A satellite antenna, 100 mm across, 48 mm high and 380 g, has to stand above the rear deck of a small outdoor vehicle. It has a 5/8-11 female thread, 18 mm deep, and a 5 mm cable that leaves through its middle. The deck is 3 mm plastic on 4.76 mm aluminium sheet, with a 17 mm hole through both and room for a nut below. A lidar 72 mm high stands on the same deck, 157 mm away, and the antenna must stay above it. Passers-by may knock the antenna sideways with 200 N. Quantity: five a year.

A round post with a thread at each end is lathe work, so I turn it from 24 mm bright bar of 6061-T6 and leave it bare, since this alloy withstands the weather.

The post is 118 mm high between its faces, which puts the antenna's underside 46 mm above the lidar. Its 24 mm shoulder covers the 17 mm hole with a land of 3.5 mm all round. Below it, an M16 x 1.5 stud 20 mm long passes 7.8 mm of deck and sheet and leaves room for a thin nut, 8 mm high. The upper 5/8-11 thread is 16 mm long, so it cannot bottom in the antenna.

An 8 mm bore takes the cable down the middle, out of the rain. Both threads end in a relief, so that the parts seat on their faces. The lower relief, 13.6 mm over the bore, is the weak section: a knock of 200 N at 142 mm, halfway up the antenna, gives 28,400 / 217 = 131 MPa, about half of yield.

CAD program (build123d, mm):

```python
"""Antenna mast."""

from build123d import *

MAST_D = 24
MAST_H = 118
MAST_BORE = 8


def outline(corners):
    """A face in XY from corners (x, y, radius)."""
    points = [c[:2] for c in corners]
    turning = sum(a[0] * b[1] - a[1] * b[0] for a, b in zip(points, points[1:] + points[:1]))
    with BuildSketch() as sketch:
        Polygon(*(points if turning > 0 else points[::-1]), align=None)
        for x, y, radius in corners:
            if radius:
                fillet(sketch.vertices().sort_by_distance((x, y, 0))[0], radius)
    return sketch.face()


MAST_STUD, MAST_TOP = (16, 20), (15.875, 16)  # M16 x 1.5 below, the 5/8-11 of survey antennas above
MAST_RELIEF = (13.6, 12.6)
MAST_RELIEF_W = 4
MAST_PROFILE = [(MAST_BORE / 2, -MAST_STUD[1]), (MAST_STUD[0] / 2 - 1, -MAST_STUD[1]), (MAST_STUD[0] / 2, 1 - MAST_STUD[1]), (MAST_STUD[0] / 2, -MAST_RELIEF_W), (MAST_RELIEF[0] / 2, -MAST_RELIEF_W),
                (MAST_RELIEF[0] / 2, 0), (MAST_D / 2, 0), (MAST_D / 2, MAST_H), (MAST_RELIEF[1] / 2, MAST_H), (MAST_RELIEF[1] / 2, MAST_H + MAST_RELIEF_W), (MAST_TOP[0] / 2, MAST_H + MAST_RELIEF_W),
                (MAST_TOP[0] / 2, MAST_H + MAST_TOP[1] - 1.5), (MAST_TOP[0] / 2 - 1.5, MAST_H + MAST_TOP[1]), (MAST_BORE / 2, MAST_H + MAST_TOP[1])]
profile = MAST_PROFILE

with BuildPart() as part:
    with BuildSketch(Plane.XZ):
        add(outline([(*corner, 0)[:3] for corner in profile]))
    revolve(axis=Axis.Z)

result = part.part
```
